At both ends of a motor's stator, wire crosses from one side of each tooth to the other, and this part carries it there. Heights are from the core's end face and radii from the shaft axis: the tooth is 9.6 mm wide, with an oblong hole 4 mm radially by 2.2 mm at radius 53.2 mm, and some teeth have a 2.5 mm stud 0.25 mm high at radius 45 mm. Insulating film 0.25 mm thick stands 3 mm high along both flanks and across the slot's back. The coil of 1.2 mm wire spans radii 39.5 to 51.9 mm and builds up 5 mm; at the rear a circuit board rests on the parts at height 9.8 mm. Teeth repeat every 30°, and a 2.4 mm winding needle must pass between neighbours. Expect 100 °C, varnish, and 480,000 pieces yearly.

Fine walls, heat and this number call for injection moulding; PBT-GF30 V0 is stiff when warm and flame retardant.

A foot as wide as the tooth stands between the film's edges and is 3.1 mm high, so the saddle passes just over them. The saddle is 10.2 mm wide, in line with the lined flanks, and its 1.3 mm edges give the wire a round way across at 4.4 mm height.

Two cheeks of 1.6 mm keep the coil in place. The inner one is 16 mm wide and 7.5 mm high. The outer one is 24 mm wide and 9.8 mm high, where it carries the board; neighbours leave 4.0 mm for the needle. A 3 mm peg with 0.1 mm play, oblong so that it cannot turn, locates the part. A pocket of 10 x 3.6 mm under the saddle thins the wall and clears the stud.

The model, in CadQuery:

```python
"""Tooth insulator. It stands on the end of a tooth, between two cuffs; its saddle and two cheeks lie over the cuffs and carry the end turns."""

import math

import cadquery as cq

DRAFT = 1.2
TOOTH_W = 9.6
YOKE_AT = 52.3
STATOR_LOCK_R = 45
LINER = 0.25
LINER_PLAY = 0.05
CUFF = 3
SADDLE_R = 1.3
SADDLE_CORE = (10, 3.6, 2.4)
FOOT_SPAN = (37.5, 56)
CHEEK_T, INNER_CHEEK, OUTER_CHEEK = 1.6, (16, 7.5), (24, 9.8)  # cheeks: width and height
PEG, PEG_AT, PEG_PLAY = (4, 2.2, 3), 53.2, 0.1  # an oblong peg places each insulator on its tooth
WIRE_PITCH = 1.4
FIRST_WIRE = 40.1
WOUND_Y = TOOTH_W / 2 + LINER_PLAY + LINER
LINER_OUT, CHEEK_AT = YOKE_AT - LINER_PLAY - LINER, CUFF + 2 * LINER_PLAY

inner = FIRST_WIRE - WIRE_PITCH / 2 - CHEEK_T

foot = (
    cq.Workplane("XY", origin=(sum(FOOT_SPAN) / 2, 0, CHEEK_AT))
    .placeSketch(cq.Sketch().rect(FOOT_SPAN[1] - FOOT_SPAN[0], TOOTH_W).vertices().fillet(1))
    .extrude(-CHEEK_AT, taper=DRAFT)
)
peg = (
    cq.Workplane("XY", origin=(PEG_AT, 0, 0))
    .slot2D(PEG[0] - PEG_PLAY, PEG[1] - PEG_PLAY)
    .extrude(-PEG[2], taper=DRAFT / 2)
    .faces("<Z")
    .chamfer(0.3)
)
insulator = foot.union(peg)

for x, (width, height) in ((inner, INNER_CHEEK), (LINER_OUT, OUTER_CHEEK)):
    cheek = (
        cq.Workplane("XY", origin=(x + CHEEK_T / 2, 0, CHEEK_AT))
        .placeSketch(cq.Sketch().rect(CHEEK_T, width).vertices().fillet(0.5))
        .extrude(height - CHEEK_AT, taper=DRAFT)
    )
    insulator = insulator.union(cheek)

flat = WOUND_Y - SADDLE_R
bend = SADDLE_R * math.sqrt(0.5)
saddle = (
    cq.Workplane("YZ", origin=(inner + CHEEK_T / 2, 0, CHEEK_AT))
    .moveTo(-WOUND_Y, 0)
    .lineTo(WOUND_Y, 0)
    .threePointArc((flat + bend, bend), (flat, SADDLE_R))
    .lineTo(-flat, SADDLE_R)
    .threePointArc((-flat - bend, bend), (-WOUND_Y, 0))
    .close()
    .extrude(LINER_OUT - inner)
)
core = (
    cq.Workplane("XY", origin=(STATOR_LOCK_R, 0, 0))
    .slot2D(*SADDLE_CORE[:2])
    .extrude(SADDLE_CORE[2], taper=DRAFT)
)

result = insulator.union(saddle).cut(core)
```
